This lid closes the steel case of a slide-out battery and keeps its cells in place. Datum in mm: x from the case's centre line, y from its rear end, z from the top of its walls.

- Case: 366 long, 195 wide between the side walls, floor at z -29. The end walls are only 190 wide.
- M3 posts end at z 0: x ±77.5 at y 8 and 357; x 0 at y 127 and 222.
- Two rows of cells, 1.9 kg together, stand in plastic holders that reach z 0 and, with their film, x ±95.9. They must not shift upward or outward when the battery is carried in any attitude.
- In the UPS a fixed flange hangs at z 2 over the rear end, between x ±65.
- Indoor use. One per battery, 4,000 a year.

The lid has two jobs, so it is a shallow channel: the top holds the cell holders down and the flanges back them sideways.

It is 1 mm galvanised steel, which leaves 1 mm under the fixed flange. The top lies on the holders and on the six posts. The two middle posts shorten the span between the end screws.

The side flanges hang 26 mm down inside the case and stop 3 mm above its floor. Outside they measure 194.4 mm, 0.3 mm clear of each case wall; inside they stand 0.3 mm off the film on the holders. An outward knock on the cells therefore reaches the case wall through the flange after 0.6 mm. The flanges run the full length, since they pass beside the narrower end walls.

There are only six clearance holes of 3.4 mm and two bends, so the blank is laser cut and folded on a press brake.

The model, in FreeCAD:

```python
"""Pack lid, placed in the UPS: x from its centre line, y from its rear face.

The case's centre line is at x 104.5 and its rear end at y 153; z is from the top of the case's walls.
"""

import FreeCAD as App
import Part
from FreeCAD import Vector

T = 1
FRONT = 519  # face of the steel chassis
CLEAR_M3 = 3.4
PACK_X = 104.5
PACK_W = 197
PACK_L = 366
LID_FLANGE = 26
BMS_AT = (PACK_X - 22, 165)
BMS_POSTS = [(22, 115), (22, 210)]


def shifted(origin, points):
    return [(origin[0] + a, origin[1] + b) for a, b in points]


LID_SCREWS = [(PACK_X + s * 77.5, y) for s in (-1, 1) for y in (FRONT - PACK_L + 8, FRONT - 9)] + shifted(BMS_AT, BMS_POSTS)

width = PACK_W - 2 * T - 2 * 0.3  # its flanges hang inside the case, and back the rows of cells
length = PACK_L - 0.3


def rounded_box(w, h, radius):
    """Box from the flanges' lower edge up, its two long top edges rounded."""
    box = Part.makeBox(w, length, h, Vector(PACK_X - w / 2, FRONT - PACK_L, -LID_FLANGE))
    edges = [
        e
        for e in box.Edges
        if abs(e.tangentAt(e.FirstParameter).y) > 0.9 and e.CenterOfMass.z > h / 2 - LID_FLANGE
    ]
    return box.makeFillet(radius, edges)


inside = rounded_box(width - 2 * T, LID_FLANGE, T)
lid = rounded_box(width, LID_FLANGE + T, 2 * T).cut(inside)
holes = [Part.makeCylinder(CLEAR_M3 / 2, 3 * T, Vector(x, y, -T)) for x, y in LID_SCREWS]
lid = lid.cut(holes)

result = lid
Part.show(result)
```
